- Job: one of six springs that touch the raised key on a drive's tongue and bring its signals down to a circuit board.
- Datum: z from the middle of the tongue, y back from the connector's mating face.
- The key's contact face lies at z = 1.765, and the springs stand 0.8 mm apart.
- Wanted force: 0.4 to 0.6 N, with the spring free to move ahead of y = 7.6.
- Seat in the insulator: 0.56 mm wide, 0.3 high, centred at z = 2.175, loaded from behind, ending at y = 9.2. The front of the spring passes an opening 0.36 mm wide.
- The board's upper face lies at z = 0.8 and starts at y = 9.2. It slides in from behind after the springs are in place and is soldered by machine. Plastic fills the space afterwards.
- Output: 600,000 a year.

The seat sits 1.15 mm above the line in which the tail must lie, so a straight tail would miss the board. I crank it: between y = 9.3 and 11.2 the strip drops 1.15 mm, and the first bend begins just clear of the insulator.

The rest is a cantilever stamped from 0.3 mm phosphor bronze and gold-plated where it mates. It is 0.30 mm wide at the crown, which passes the opening, and 0.46 at the root. The key lifts it 0.28 mm and it presses about 0.5 N. Root stress is 0.5 × 5.45 / (0.46 × 0.3² / 6) = about 395 MPa. Barbs on both edges hold it in the seat.

All bends keep an inside radius of 0.9 mm, three thicknesses. That costs tail length: only about 0.7 mm lies flat on the board before the end flares up to lead the board in. The solder has to fill under the curves as well.

CAD program (CadQuery, mm):

```python
"""Key contact."""

from math import atan2, copysign, cos, radians, tan
import cadquery as cq

KEY_RISE = 1.15
FLANGE_END = 9.2
STRIP_T, BEND_R = 0.3, 0.9
FINE = (0.3, 0.46)
TIP_Y, TIP_ANGLE, CROWN_Y, CROWN_Z, KNEE_Y, ROOT_Y = 1.25, 35, 1.9, 0.43, 5.6, 7.6
NECK_Y, NECK_L = 5.8, 0.4
CRANK_Y, CRANK_L, FLARE_Y, FLARE_H, TAIL_END = 9.8, 0.9, 12.1, 0.25, 12.65  # the tails' flared ends lead the board in
SHANK = 0.04
BARB = 0.05
BARB_YS = (8.25, 8.9)
BOARD_T = 1.6
SOLDER_T = 0.075  # under each tail
TAIL_Z = BOARD_T / 2 + SOLDER_T + STRIP_T / 2


def contact_line(rise):
    """The middle line of a contact as (y, z), from tail to tip; a raised one has a cranked tail."""
    tip_z = CROWN_Z + (CROWN_Y - TIP_Y) * tan(radians(TIP_ANGLE))
    crank = [(CRANK_Y + CRANK_L, TAIL_Z), (CRANK_Y, TAIL_Z + rise)] if rise else []
    return [(TAIL_END, TAIL_Z + FLARE_H), (FLARE_Y, TAIL_Z), *crank, (KNEE_Y, TAIL_Z + rise), (CROWN_Y, CROWN_Z + rise), (TIP_Y, tip_z + rise)]


def contact_edge(beam):
    """One edge of a contact's flat middle as (x, y): the beam widens to its root, two barbs point back, and a shoulder takes the push."""
    crown, root = beam
    shank = root / 2 + SHANK
    barbs = [p for y in BARB_YS for p in ((shank, y - 0.5), (shank + BARB, y), (shank, y + 0.1))]
    return [(crown / 2, NECK_Y), (root / 2, NECK_Y + NECK_L), (root / 2, ROOT_Y), (shank, ROOT_Y + 0.1), *barbs, (shank, FLANGE_END), (crown / 2, FLANGE_END)]


def strip_side(line, offset):
    """One side of the bent strip: its start, three points for the arc of each bend, and its end."""
    points = [cq.Vector(*p) for p in line]
    legs = [(b - a).normalized() for a, b in zip(points, points[1:])]
    radius = BEND_R + STRIP_T / 2

    def left(v):
        return cq.Vector(-v.y, v.x)

    side = [points[0] + left(legs[0]) * offset]
    for p, u, v in zip(points[1:], legs, legs[1:]):
        half = atan2(u.cross(v).z, u.dot(v)) / 2
        setback = radius * tan(abs(half))
        inset = copysign(radius / cos(half) - radius, half)
        side += [
            p - u * setback + left(u) * offset,
            p + left((u + v).normalized()) * (inset + offset),
            p + v * setback + left(v) * offset,
        ]
    side.append(points[-1] + left(legs[-1]) * offset)
    return [(p.x, p.y) for p in side]


def draw_side(sketch, side):
    """Draw a strip side onward from its start."""
    for i in range(1, len(side) - 1, 3):
        sketch = sketch.lineTo(*side[i]).threePointArc(side[i + 1], side[i + 2])
    return sketch.lineTo(*side[-1])


def contact(beam, rise=0):
    line = contact_line(rise)
    near = strip_side(line, STRIP_T / 2)
    far = strip_side(line, -STRIP_T / 2)[::-1]
    outline = draw_side(cq.Workplane("YZ").moveTo(*near[0]), near)
    outline = draw_side(outline.lineTo(*far[0]), far)
    spring = outline.close().extrude(beam[0] / 2, both=True)

    edge = contact_edge(beam)
    flange = (
        cq.Workplane("XY", origin=(0, 0, TAIL_Z + rise))
        .polyline([*edge, *[(-x, y) for x, y in reversed(edge)]])
        .close()
        .extrude(STRIP_T / 2, both=True)
    )
    return spring.union(flange)


result = contact(FINE, KEY_RISE)
```
